- Lower support of a drop-out fuseholder, carrying its 100 A.
- Datum: the pivot axis at mid-width, heights along an insulator leaning 25° from plumb.
- Above: a flat steel end 35.3 mm wide, its underside 31.5 mm up, with an M10 bolt 67 mm behind. The bolt also clamps a 30 mm wide terminal below.
- Trunnion: 60 mm wide on a 10 mm pin 80 mm long. Guard sectors of 18 mm radius reach 18 mm either side of the middle; horns of 20 mm radius reach 30 mm. When shut, the guards run from straight up 145° round to the rear, and the horns' leading faces stand 10° forward of straight up.
- It swings 160° to a stop. It must lift out when hanging at 144°, but not between shut and 110°.
- Two contact strips, 11 mm wide, 25 mm either side, hang from seats 33 mm up on 3 mm rivets 29.5 and 38.5 mm behind.
- Loads: 200 N at the pivot; upward fault recoil, not yet measured.
- Outdoors; 20,000 a year.

Pockets, stops, contact seats and a bolted tail must all hold their places relative to one axis. One investment casting in aluminium bronze does this and resists weather. Only bolt and rivet holes are drilled.

The cheeks stand 62 mm apart, giving the trunnion 1 mm a side. They are 5 mm thick with ribs to 7.5 mm. Each has an open pocket of 5.35 mm radius that stands plumb as mounted, so the pin drops in under its own weight. The front prongs flare 2.5 mm a side to lead the trunnion in.

Two lips reach over the guards with a 0.6 mm gap. They hold the pin down until the guards have turned past them, and they take the recoil. Whether they are strong enough for it stays open until the recoil has been measured. Lugs inside the cheeks stop the horns.

The 5 mm tail has a channel on each face, 36.5 and 31.2 mm wide, so neither insert nor terminal can turn. With 200 N at the pivot, the section beside the bolt sees about 31 MPa.

The model, in CadQuery:

```python
"""Hinge."""

from math import cos, radians, sin
import cadquery as cq

TILT = 25
FLAT_W = 35.3
LOW_SEAT = -171.5
BOLT_X = 72
BOLT_HOLE_D = 11
PIVOT_X = 139
PIVOT_Z = -203
SWING = 160
HORN_R = 20
HORN_ANGLE = 10
GUARD_R = 18
CHEEK_Y, CHEEK_WEB, CHEEK_RIM, SLOT_R, SLOT = 31, 5, 7.5, 5.35, (-0.2, 0.2)  # the fuseholder's top contact presses the pivot down and the two contact strips press it forward, under the prong's nose
PRONG_Z, NOSE_L, RECESS_R = 33, 3.5, 8
FLARE, FLARE_L = 2.5, 10  # the prongs lead the cams in
TAIL_X, TAIL_W, TAIL_T, TAIL_Z, SHOULDER_X = -84, 46, 5, 21, -50
SHELF_Y, SHELF_Z, SHELF_T, SHELF_X, LUG_Y, LUG_X = 14.5, 33, 5, -17, 21, -13
LIP_X, LIP_Y, LIP_Z, LIP_GAP = -10, 19, 20, 0.6
RIVET_D, RIVET_X, RIVET_PITCH = 3, -29.5, 9
FINGER_Y = 25
STRIP_W = 30


def polar(length, angle, start=(0, 0)):
    """The point (x, z) that far from start, the angle counted from +z toward +x."""
    return start[0] + length * sin(radians(angle)), start[1] + length * cos(radians(angle))


def rounded(corners):
    """A sketch from corners (u, v) or (u, v, radius)."""
    outline = cq.Sketch().face(cq.Wire.makePolygon([cq.Vector(*c[:2]) for c in corners], close=True))
    for u, v, radius in [c for c in corners if len(c) == 3]:
        outline = outline.reset().vertices(cq.NearestToPointSelector((u, v, 0))).fillet(radius)
    return outline.reset()


def slab(y, thickness, *outlines):
    """Outlines (x, z) extruded from -y toward -Y."""
    return cq.Workplane("XZ", origin=(0, -y, 0)).placeSketch(*outlines).extrude(thickness)


def prong_flare():
    """The room between the prongs' tips."""
    return (
        cq.Workplane("YZ", origin=(0, 0, PRONG_Z - FLARE_L))
        .polyline([(-CHEEK_Y, 0), (CHEEK_Y, 0), (CHEEK_Y + 2 * FLARE, 2 * FLARE_L), (-CHEEK_Y - 2 * FLARE, 2 * FLARE_L)])
        .close()
        .extrude(PRONG_Z)
    )


def hinge_casting():
    seat, top, wall_x = LOW_SEAT - PIVOT_Z, SHELF_Z + SHELF_T, SHOULDER_X + 5
    stop, rear, front = HORN_ANGLE + SWING, polar(SLOT_R, -90 - TILT, SLOT), polar(SLOT_R, 90 - TILT, SLOT)  # the pocket stands plumb as mounted

    # cheek with its pocket, prong and barbed lobe
    cheek = (
        rounded([(wall_x, top), (-16, 40, 4), (*polar(16, -TILT, rear), 6), rear, front, (*polar(NOSE_L, -TILT, front), 3), (5, PRONG_Z, 2.2), (10.5, PRONG_Z, 2.2),
                 (14, 0, 10), (13, -7, 2), (17, -14, 4), (10, -24, 6), (-4, -24, 3), (-5.5, -19.5, 1.2), (-2, -19, 1), (-2, -16, 1), (-16, -8.5, 10), (wall_x, TAIL_Z)])
        .push([SLOT])
        .circle(SLOT_R, mode="s")
        .reset()
    )
    # what lies between the ribs
    recesses = slab(
        CHEEK_Y + CHEEK_WEB,
        CHEEK_RIM,
        rounded([(-39, 45), (-39, 24, 4), (-17, 3, 2), (-21.5, 45)]),
        rounded([(-14, -20), (-3, -11, 3), (9, -11, 8), (20, -1), (20, -30), (-8, -30)]),
        rounded([(0, 5), (-RECESS_R, 1), (-RECESS_R, -RECESS_R, 7), (RECESS_R, -RECESS_R, 7), (7, PRONG_Z - 4), (0, PRONG_Z)]),
    )
    hinge = slab(CHEEK_Y, CHEEK_RIM, cheek).cut(recesses)
    hinge = hinge.faces("<Y").edges().chamfer(0.8).cut(prong_flare())

    # the lug that stops the horn and stiffens the cheek under the slot
    tip = polar(HORN_R + 1, stop)
    lug = rounded([polar(11, stop), tip, (tip[0], -30), (-1, -30), (-1, -17.5), (LUG_X, -17.5), (LUG_X, -6.5), (-8, -5), (-3, -8.5)])
    hinge = hinge.union(slab(LUG_Y, CHEEK_Y - LUG_Y, cheek).intersect(slab(LUG_Y, CHEEK_Y - LUG_Y, lug)))

    # shoulder, and shelf for a contact
    shelf = rounded([(SHOULDER_X, TAIL_Z, 1), (wall_x, TAIL_Z), (wall_x, SHELF_Z, 1.5), (SHELF_X, SHELF_Z), (SHELF_X, top, 1), (SHOULDER_X, top, 2)])
    hinge = hinge.union(slab(SHELF_Y, CHEEK_Y + CHEEK_WEB - SHELF_Y, shelf))

    # the lip over the trunnion's guard, which also takes the recoil
    lip = (
        rounded([(SHELF_X - 10, top - 1), (LIP_X - 3, 13), (LIP_X, 13), (LIP_X, LIP_Z, 3), (SHELF_X, top - 1)])
        .circle(GUARD_R + LIP_GAP, mode="s")
        .reset()
    )
    hinge = hinge.union(slab(SHELF_Y, LIP_Y - SHELF_Y, lip)).mirror("XZ", union=True)

    tail = rounded([(TAIL_X, TAIL_Z, 2), (SHOULDER_X + 1, TAIL_Z), (SHOULDER_X + 1, seat + 3), (-70, seat + 3, 1), (-72, seat), (TAIL_X, seat, 1)])
    hinge = hinge.union(slab(-TAIL_W / 2, TAIL_W, tail))

    for z, width in ((seat, FLAT_W + 1.2), (seat - TAIL_T - 10, STRIP_W + 1.2)):  # channels key the insert and the terminal
        for end, w in ((SHOULDER_X, width), (wall_x, 2 * SHELF_Y)):
            channel = (
                cq.Workplane("XY", origin=(TAIL_X, 0, z))
                .box(end - TAIL_X, w, 10, centered=(False, True, False))
                .edges("|X")
                .fillet(0.5)
            )
            hinge = hinge.cut(channel)
    return hinge


RIVETS = [(x, y) for y in (-FINGER_Y, FINGER_Y) for x in (RIVET_X, RIVET_X - RIVET_PITCH)]

result = (
    hinge_casting()
    .copyWorkplane(cq.Workplane("XY", origin=(0, 0, SHELF_Z + SHELF_T)))
    .pushPoints([(BOLT_X - PIVOT_X, 0)])
    .hole(BOLT_HOLE_D)
    .pushPoints(RIVETS)
    .hole(RIVET_D + 0.1)
)
```
